The video transmitter of a micro quadcopter hangs below this part, which ties the two side rails together.

Requirements, from the part's centre, x across and y to the tail:
- transmitter, 33.5 mm square and 15.6 g, on four M2 screws at (±12.75, ±12.75), put in from above;
- rails on the top face: each has two bosses, 3.9 mm wide and 3.8 mm long, with M1.6 threads at (±9.45, ±19.3), screwed from below;
- 0.9 mm of free height between the top face and the rails' lower edge, away from the bosses;
- the receiver's shelf, 11.2 mm wide and centred on x = 0, rests its front edge on the top face from y = 16 to 17.4;
- the transmitter gives off up to 9 W through fins on its top edges, and must get air;
- landings reach twenty times gravity, which makes 3.1 N on the four transmitter screws;
- as light as it can be; 1,500 a year.

This is a flat part with holes on two patterns, so I rout it from sheet. FR4 of 1 mm is enough. Each transmitter screw carries 0.78 N in a hard landing, 7.3 mm from the nearest rail screw. On the 3.3 mm of lug left beside the rail screw's hole that is 0.78 x 7.3 / (3.3 x 1² / 6) = 10 MPa, far below what the laminate bears.

The shape follows the two patterns. Four ears reach out to the M2 holes, and four lugs run under the rails' bosses. Between the ears the plate narrows to 22 mm.

Four windows, front, rear and one each side, take out what carries nothing and let air reach the transmitter's top. Their corners are rounded for the router. Holes are 2.2 mm for M2 and 1.8 mm for M1.6, so the part needs no tapping.

The part in build123d (millimetres):

```python
"""Top bridge."""

import math
from build123d import *

SIDES = (-1, 1)
M16_CLEAR = 1.8
M2_CLEAR = 2.2
STACK_PITCH = 25.5  # 25.5 x 25.5 M2 stack pattern
CAGE_X = 11.4
BOSS_Y = 19.3
BOSS_L = 3.8
BOSS_SCREW_X = 9.45
BRIDGE_T = 1.0
BRIDGE_EAR_R, BRIDGE_HALF, BRIDGE_END, BRIDGE_LUG_X = 2.25, 11.0, 18.4, 7.0
BRIDGE_FRONT_WINDOW = [(0, -3.3, 1.5), (-7.3, -10.8, 1), (-7.3, -17, 0.65), (7.3, -17, 0.65), (7.3, -10.8, 1)]
BRIDGE_REAR_WINDOW = [(2.3, 4.6, 1), (7.3, 9.9, 1), (7.3, 16, 0.65), (-7.3, 16, 0.65), (-7.3, 9.9, 1), (-2.3, 4.6, 1)]
BRIDGE_SIDE_WINDOW = [(3.1, 0, 0.65), (7.4, -4.3, 0.65), (7.4, 4.3, 0.65)]
VTX_HOLES = [(sx * STACK_PITCH / 2, sy * STACK_PITCH / 2) for sx in SIDES for sy in SIDES]


def outline(points):
    """A face through corners (u, v) or (u, v, radius)."""
    corners = [Vector(p[0], p[1]) for p in points]
    if sum(a.X * b.Y - b.X * a.Y for a, b in zip(corners, corners[1:] + corners[:1])) < 0:
        return outline(points[::-1])
    stops, edges = [], []
    for k, (here, point) in enumerate(zip(corners, points)):
        radius = point[2] if len(point) > 2 else 0
        back, ahead = (corners[k - 1] - here).normalized(), (corners[(k + 1) % len(corners)] - here).normalized()
        half = math.radians(back.get_angle(ahead)) / 2
        stops.append((here + back * (radius / math.tan(half)), here + ahead * (radius / math.tan(half))))
        if radius:
            edges.append(Edge.make_three_point_arc(stops[k][0], here + (back + ahead).normalized() * (radius / math.sin(half) - radius), stops[k][1]))
    edges += [Edge.make_line(a[1], b[0]) for a, b in zip(stops, stops[1:] + stops[:1])]
    return Face(Wire(edges))


def mirrored(points):
    """The same corners on the other side of u = 0, in the order that continues an outline."""
    return [(-p[0], *p[1:]) for p in points[::-1]]


BOSS_SCREWS = [(sx * BOSS_SCREW_X, sy * BOSS_Y) for sx in SIDES for sy in SIDES]

ear, tip = STACK_PITCH / 2, BOSS_Y + BOSS_L / 2 + 0.2
quarter = [(BRIDGE_HALF, ear - BRIDGE_EAR_R - 1.2, 1.5), (ear + BRIDGE_EAR_R, ear - BRIDGE_EAR_R, 2), (ear + BRIDGE_EAR_R, ear + BRIDGE_EAR_R, 2),
           (CAGE_X, ear + BRIDGE_EAR_R + 0.6, 0.65), (CAGE_X, tip, 1.2), (BRIDGE_LUG_X, tip, 1.2), (BRIDGE_LUG_X - 1, BRIDGE_END, 0.65)]
half = [(x, -y, r) for x, y, r in quarter[::-1]] + quarter
with BuildPart() as bridge:
    with BuildSketch():
        add(outline(half + mirrored(half)))
        for window in (BRIDGE_FRONT_WINDOW, BRIDGE_REAR_WINDOW, BRIDGE_SIDE_WINDOW, mirrored(BRIDGE_SIDE_WINDOW)):
            add(outline(window), mode=Mode.SUBTRACT)
        with Locations(*VTX_HOLES):
            Circle(M2_CLEAR / 2, mode=Mode.SUBTRACT)
        with Locations(*BOSS_SCREWS):
            Circle(M16_CLEAR / 2, mode=Mode.SUBTRACT)
    extrude(amount=BRIDGE_T)

result = bridge.part
```
